This part joins two folding propeller blades to a motor. Heights are from the motor's flat top, on the rotor's axis.

The motor offers four M4 threads at ±14.5 by ±14.5 mm and an 18 mm spigot, 3 mm high. Each blade has a steel eye, 24 mm across and 4.4 thick, centred 34 mm from the axis at a height of 18. A 0.5 mm washer lies above and below it. It turns on a bush, 5.9 mm across and 7 long. An M4 bolt from above passes through a bridge, whose underside is at 20.7, and the bush. An O-ring of 2 mm cord round each bush is to give the blade some friction.

Blades fold about 100° either way and must stop there. When folded, their trailing edges hang up to 15 mm below the eye's middle, over the motor. At 3,200 rpm each blade pulls outward with 0.9 kN. The number is 360 a year.

Bores, pads and pivot threads must agree closely, or the rotor shakes. So I mill them in 6061-T6 from one zero.

The base is a 6 mm plate, 39 mm square round the four screws, with an 18 mm bore on the spigot. It tapers to 20 mm at the pivots, where only the bolts need metal.

Two pads rise to 15.25 mm. They lift the eyes so that folded blades pass over the motor. They also leave 0.05 mm of play under washers and eye, so the bolt clamps the bush and the blade stays free.

Each pivot has an M4 thread below an 11 mm well. The bush stands on the well's floor, 7 mm under the bridge. The O-ring is squeezed from 2 to 1.6 mm in the well and drags on the blade's washer.

A wall 3 mm thick stands on the inner side of each pad, up to 0.2 mm below the bridge. The blades come to rest against it.

The part in CadQuery (millimetres):

```python
"""Propeller hub. The motor's flat top, from which heights are given, lies at z = 52."""

import math
import cadquery as cq

BELL_TOP = 52
SPIGOT_D = 18
HUB_SCREW, HUB_T, HUB_W, HUB_ARM_W = 14.5, 6, 39, 20
PIVOT_R = 34
PIVOT_Z = 70
EYE_T = 4.4
WASHER_T = 0.5
DAMPER_GAP = 1.6
DAMPER_WELL = 11
EYE_PLAY = 0.05  # of eye and washers between hub and bridge
STOP_X, STOP_T = 21.4, 3  # the blades fold as far as these walls

HUB_SCREWS = [(sx * HUB_SCREW, sy * HUB_SCREW) for sx in (1, -1) for sy in (1, -1)]
WASHER_Z = PIVOT_Z - EYE_T / 2 - WASHER_T
PAD_TOP, WELL_Z = WASHER_Z - EYE_PLAY, WASHER_Z - DAMPER_GAP
BRIDGE_Z = PIVOT_Z + EYE_T / 2 + WASHER_T
STOP_TOP = BRIDGE_Z - 0.2
PIVOTS = [(PIVOT_R, 0), (-PIVOT_R, 0)]


def hub_plan():
    """It tapers from the four screws to the two pivots."""
    corner, end = HUB_W / 2 - HUB_SCREW, HUB_ARM_W / 2
    reach = PIVOT_R - HUB_SCREW
    lean = math.atan2(HUB_SCREW, reach) - math.asin((end - corner) / math.hypot(HUB_SCREW, reach))
    (x1, y1), (x2, y2) = [
        (x + r * math.sin(lean), y + r * math.cos(lean))
        for x, y, r in ((HUB_SCREW, HUB_SCREW, corner), (PIVOT_R, 0, end))
    ]
    return (
        cq.Workplane("XY", origin=(0, 0, BELL_TOP))
        .moveTo(0, HUB_W / 2)
        .lineTo(HUB_SCREW, HUB_W / 2)
        .tangentArcPoint((x1, y1), relative=False)
        .lineTo(x2, y2)
        .threePointArc((PIVOT_R + end, 0), (x2, -y2))
        .lineTo(x1, -y1)
        .tangentArcPoint((HUB_SCREW, -HUB_W / 2), relative=False)
        .lineTo(0, -HUB_W / 2)
        .mirrorY()
    )


pads = (
    cq.Workplane("XY", origin=(0, 0, BELL_TOP + HUB_T))
    .slot2D(2 * PIVOT_R + HUB_ARM_W, HUB_ARM_W)
    .extrude(PAD_TOP - BELL_TOP - HUB_T)
    .cut(cq.Workplane("XY", origin=(0, 0, PIVOT_Z)).box(2 * (STOP_X - STOP_T), HUB_W, 2 * PIVOT_Z))
)
stops = (
    cq.Workplane("XY", origin=(0, 0, PAD_TOP))
    .rarray(2 * STOP_X - STOP_T, 1, 2, 1)
    .box(STOP_T, HUB_ARM_W, STOP_TOP - PAD_TOP, centered=(True, True, False))
)

hub = (
    hub_plan()
    .extrude(HUB_T)
    .union(pads)
    .union(stops)
    .copyWorkplane(cq.Workplane("XY", origin=(0, 0, BRIDGE_Z)))
    .pushPoints([(0, 0)])
    .hole(SPIGOT_D)
    .pushPoints(HUB_SCREWS)
    .hole(2 * 2.25)
    .pushPoints(PIVOTS)
    .cboreHole(2 * 2, DAMPER_WELL, BRIDGE_Z - WELL_Z)
)

result = hub
```
